This part carries the right end of a breaker's main shaft, and its controls. Origin: shaft axis, part's inner face; positions forward/up.

- Case back at -53: M6 at heights 15, 50, 115, 145, 170, 195; 10 mm pin at 85.
- Cover at 118.5: M6 at 0, 185, 320. Both rows 21 outboard.
- Bearing housing: 54 spigot, M6 at ±37, rising rearward at 30°.
- Damper block, 2 kN: M8 25/62, 73/48; 8 mm pins 25/48, 73/62.
- Tie bar: M8 68/210.
- Switch: 10 mm shaft 0/115, M5 20 above and below.
- Board: M3, 90 x 70 about 35/188. Rail: M5 -17/263, 83/263.
- Earth lugs: M6 92/330, 68/27. Loom posts: M6 -28/190, 100/195.
- Grommet: 32 at 5/312. Ties: 5 mm at 48/312, 97/225, 97/160, 97/95, 97/-10, 68/-23.

Keep clear: an 8 mm plate on the case back up to -2; sockets reaching bolts at -46. The net load is 4.4 kN upward. 1,500 yearly.

Shaft, damper and spring all load this part in its own plane, where a plate is stiff. I cut it from 5 mm S235 by laser and bend two flanges outward, one to the case and one to the cover. No press tool is needed, and the bearing's seat is machined.

The web is 171.5 deep and 379 high. Each flange reaches 35 from its inner face and has M6 threads straight in the 5 mm metal.

A 10 mm pin in the rear flange takes the upward load, so the screws needn't hold it by friction: 4,400 N / (10 × 5) mm² = 88 MPa in the hole. Two 8 mm pins do the same for the damper block.

The lower edge is 33 below the shaft, 13 above the pole bolts, so a socket passes under it. A notch 18 deep in the lower rear corner clears the plate on the case back.

The finish is zinc, not paint, because earth lugs make contact here.

The part in CadQuery (millimetres):

```python
"""Right partition.

x runs forward, y outboard, z up; the shaft axis meets the part's inner face at (200, 152, 215).
"""

from math import cos, radians, sin
import cadquery as cq

SIDES = (-1, 1)


def polar(radius, angle, about=(0, 0)):
    return about[0] + radius * cos(radians(angle)), about[1] + radius * sin(radians(angle))


CLEAR = {5: 5.5, 8: 9}  # ISO 273, medium
SHEET = 3
CASE_BACK = 144
CASE_INSIDE = CASE_BACK + SHEET
COVER_FRONT = 320
COVER_T = 1.5
GRIP_SCREW_Z, COVER_SCREW_Z = (215, 400), 535
BACKING_T = 8
PLATE_T = 5
PLATE_Z = (182, 561)
PLATE_Y = 152
PLATE_FLANGE = 35
FLANGE_SCREW = 21
PLATE_SCREW_Y = PLATE_Y + FLANGE_SCREW
PLATE_SCREW_Z = (230, 265, 330, 360, 385, 410)
BACK_PIN, BACK_PIN_D = (PLATE_SCREW_Y, 300), 10  # takes the upward 4.4 kN in shear
HOUSING_D = 54
HOUSING_EAR = 37
MAIN = (200, 215)
ROCKER_BOLT_Z = (170, 200)
OPENING_ARM = 50
TIE_BAR = (268, 425)
DAMPER_BLOCK = (MAIN[0] + OPENING_ARM - 1, 270)
DAMPER_SCREWS, DAMPER_PINS = (
    [(DAMPER_BLOCK[0] + s * 24, DAMPER_BLOCK[1] - s * rise) for s in SIDES] for rise in (7, -7)
)
AUX = (200, 330)
AUX_SCREW = 20
BOARD = (235, 403)
BOARD_HOLES = (90, 70)
BOARD_SCREWS = [(BOARD[0] + a * BOARD_HOLES[0] / 2, BOARD[1] + b * BOARD_HOLES[1] / 2) for a in SIDES for b in SIDES]
STRIP = (233, 478)
STRIP_SCREWS = [(STRIP[0] + s * 50, STRIP[1]) for s in SIDES]
LOOM_D = 32
LOOM_CABLE = (205, 527)
TRUNK_X, FLOOR_CABLE_Y = 297, 168
EARTH_CABLE = (268, FLOOR_CABLE_Y)
MOUNT_HOLE = 5
RIGHT_MOUNTS = [*[(TRUNK_X, z) for z in (440, 375, 310, 205)], (EARTH_CABLE[0], 192)]
SOCKET_MOUNT = (248, LOOM_CABLE[1])
LOOM_POSTS = [(172, 405), (300, 410)]
SOCKET_STUD = (292, 545)
EARTH_STUD = (EARTH_CABLE[0], 242)
EAR_ANGLE = 150
HOUSING_SCREWS = [polar(s * HOUSING_EAR, EAR_ANGLE, MAIN) for s in SIDES]

front, edge = COVER_FRONT - COVER_T, PLATE_Y + PLATE_FLANGE
height = PLATE_Z[1] - PLATE_Z[0]
bend = 2 * PLATE_T  # outside radius; the inside one is PLATE_T

# A plate folded to a channel
plate = (
    cq.Workplane("XY", origin=(0, 0, PLATE_Z[0]))
    .moveTo(front, edge)
    .lineTo(front, PLATE_Y + bend)
    .tangentArcPoint((-bend, -bend))
    .lineTo(CASE_INSIDE + bend, PLATE_Y)
    .tangentArcPoint((-bend, bend))
    .lineTo(CASE_INSIDE, edge)
    .lineTo(CASE_INSIDE + PLATE_T, edge)
    .lineTo(CASE_INSIDE + PLATE_T, PLATE_Y + bend)
    .tangentArcPoint((PLATE_T, -PLATE_T))
    .lineTo(front - bend, PLATE_Y + PLATE_T)
    .tangentArcPoint((PLATE_T, PLATE_T))
    .lineTo(front - PLATE_T, edge)
    .close()
    .extrude(height)
)

# its lower rear corner clears the backing plates
plate = plate.cut(
    cq.Workplane("XY", origin=(CASE_INSIDE, PLATE_Y - 1, PLATE_Z[0])).box(
        BACKING_T + 10, PLATE_FLANGE + 2, ROCKER_BOLT_Z[1] + 14 - PLATE_Z[0], centered=False
    )
)

# Flange holes
rear_flange = cq.Workplane("YZ", origin=(CASE_INSIDE, 0, 0))
front_flange = cq.Workplane("YZ", origin=(front - PLATE_T, 0, 0))
plate = (
    plate
    .cut(rear_flange.pushPoints([BACK_PIN]).circle(BACK_PIN_D / 2).extrude(PLATE_T))
    .cut(rear_flange.pushPoints([(PLATE_SCREW_Y, z) for z in PLATE_SCREW_Z]).circle(3).extrude(PLATE_T))
    .cut(
        front_flange.pushPoints([(PLATE_SCREW_Y, z) for z in (*GRIP_SCREW_Z, COVER_SCREW_Z)])
        .circle(3)
        .extrude(PLATE_T)
    )
)

# Web holes
for d, points in (
    (HOUSING_D, [MAIN]),
    (6, HOUSING_SCREWS),
    (CLEAR[8], [TIE_BAR, *DAMPER_SCREWS]),
    (8, DAMPER_PINS),
    (12, [AUX]),
    (CLEAR[5], [(AUX[0], AUX[1] + s * AUX_SCREW) for s in SIDES]),
    (3, BOARD_SCREWS),
    (6, [SOCKET_STUD, EARTH_STUD, *LOOM_POSTS]),
    (5, STRIP_SCREWS),
    (MOUNT_HOLE, [SOCKET_MOUNT, *RIGHT_MOUNTS]),
    (LOOM_D, [LOOM_CABLE]),
):
    plate = plate.cut(
        cq.Workplane("XZ", origin=(0, PLATE_Y, 0)).pushPoints(points).circle(d / 2).extrude(2 * PLATE_T, both=True)
    )

result = plate
```
